This part hangs a worm wheel under a camera turntable's bearing and lets it slip at 8 N m. Heights are from the wheel's upper face.
- Bearing's inner ring: 35 mm bore, lower face at +17 mm, eight M4 threads on a 45 mm circle.
- Fixed opening round the part: 56 mm across, from +11 to +16 mm.
- Wheel: bronze, 35 H7 bore, 8 mm wide, pitch radius 32 mm. It must run true, as its wobble becomes backlash.
- Clutch parts under the wheel: a 1.5 mm washer that must turn with this part, a disc spring with a 25.4 mm bore, fitted height 2.6 mm, and an M25 x 1.5 lock nut 7 mm thick. They squeeze with 1.5 kN.
- Fixed floor at −21 mm, with a central boss 15 mm across up to −15 mm.
- Greased; 60 a year.

Running true comes first. The spigot for the bearing and the journal for the wheel are both 34.99 mm and are turned in one chucking with the friction face. The material is 6061-T6, hard anodised against wear by the slipping wheel. The 34.99 mm holds after anodising: a coat of 30 µm adds 0.03 mm to a diameter, so both are turned to 34.96 mm. The stub's thread is masked, as the coat would bind the nut.

The journal is 7.5 mm long under an 8 mm wheel, so the nut squeezes the wheel and not the hub. A 56 mm flange gives a mean friction radius near 23 mm: 1,500 N × 0.12 × 2 × 0.023 m = 8.3 N m, which the nut trims to 8. Above the flange the body shrinks to 53 mm, to pass the fixed opening with 1.5 mm all round.

Two flats, 22 mm apart on the threaded stub, key the washer. The stub's 17 mm bore clears the floor's boss by 1 mm, and its end stops 1 mm above the floor. Four M4 screws go up into the bearing, with their heads sunk below the friction face.

The model, in CadQuery:

```python
"""Hub. z = 0 is the flange's face, on which the wheel slips."""

import cadquery as cq

EDGE, LEAD_IN = 0.3, 0.5
CLEAR = {2.5: 2.9, 3: 3.4, 4: 4.5, 5: 5.5, 6: 6.6}
DECK_TOP = 42
RING_BORE = 35
INNER_PCR = 22.5
INNER_START = 22.5
M4_CBORE_D, M4_CBORE = 8, 4.4
WORM_Z = 21
WHEEL_W = 8
WHEEL_BORE = 35
WHEEL_Z = WORM_Z - WHEEL_W / 2
HUB_R, HUB_FLANGE_R, HUB_FLANGE_T, HUB_SPIGOT, HUB_SCREWS = 26.5, 28, 5.5, 4.5, 4
HUB_FIT, HUB_JOURNAL, HUB_BORE, HUB_FLOOR = 0.01, WHEEL_W - 0.5, 29, -3  # spigot and journal are so much under their bores, after anodising
STUB_D = 25
STUB_FLATS = 22
STUB_BORE = 17
STUB_END = -20
HUB_Z = WHEEL_Z + WHEEL_W
HUB_H = DECK_TOP - HUB_Z


def section(*points):
    """A half section in radius and height, to revolve about z."""
    return cq.Workplane("XZ").polyline(points).close()


HUB_SPIGOT_R, HUB_JOURNAL_R, HUB_TOP = (RING_BORE - HUB_FIT) / 2, (WHEEL_BORE - HUB_FIT) / 2, HUB_H + HUB_SPIGOT
HUB_CLUTCH_END = ((STUB_D / 2 - 1, STUB_END), (STUB_D / 2, STUB_END + 1), (STUB_D / 2, -HUB_JOURNAL), (HUB_JOURNAL_R - LEAD_IN, -HUB_JOURNAL),
                  (HUB_JOURNAL_R, LEAD_IN - HUB_JOURNAL), (HUB_JOURNAL_R, 0), (HUB_FLANGE_R - EDGE, 0), (HUB_FLANGE_R, EDGE))

hub = section((STUB_BORE / 2, HUB_FLOOR), (STUB_BORE / 2, STUB_END), *HUB_CLUTCH_END, (HUB_FLANGE_R, HUB_FLANGE_T), (HUB_R, HUB_FLANGE_T),
              (HUB_R, HUB_H - EDGE), (HUB_R - EDGE, HUB_H), (HUB_SPIGOT_R, HUB_H), (HUB_SPIGOT_R, HUB_TOP - LEAD_IN),
              (HUB_SPIGOT_R - LEAD_IN, HUB_TOP), (HUB_BORE / 2, HUB_TOP), (HUB_BORE / 2, HUB_FLOOR)).revolve(360, (0, 0, 0), (0, 1, 0))

flats = (
    cq.Workplane("XY", origin=(0, 0, STUB_END))
    .rarray(1, STUB_FLATS + STUB_D, 1, 2)
    .rect(STUB_D, STUB_D)
    .extrude(-HUB_JOURNAL - STUB_END)
)
holes = cq.Workplane("XY").polarArray(INNER_PCR, INNER_START, 360, HUB_SCREWS)
screws = holes.circle(CLEAR[4] / 2).extrude(HUB_TOP)
heads = (
    cq.Workplane("XY")
    .polarArray(INNER_PCR, INNER_START, 360, HUB_SCREWS)
    .circle(M4_CBORE_D / 2)
    .extrude(M4_CBORE)
)

result = hub.cut(flats).cut(screws).cut(heads)
```
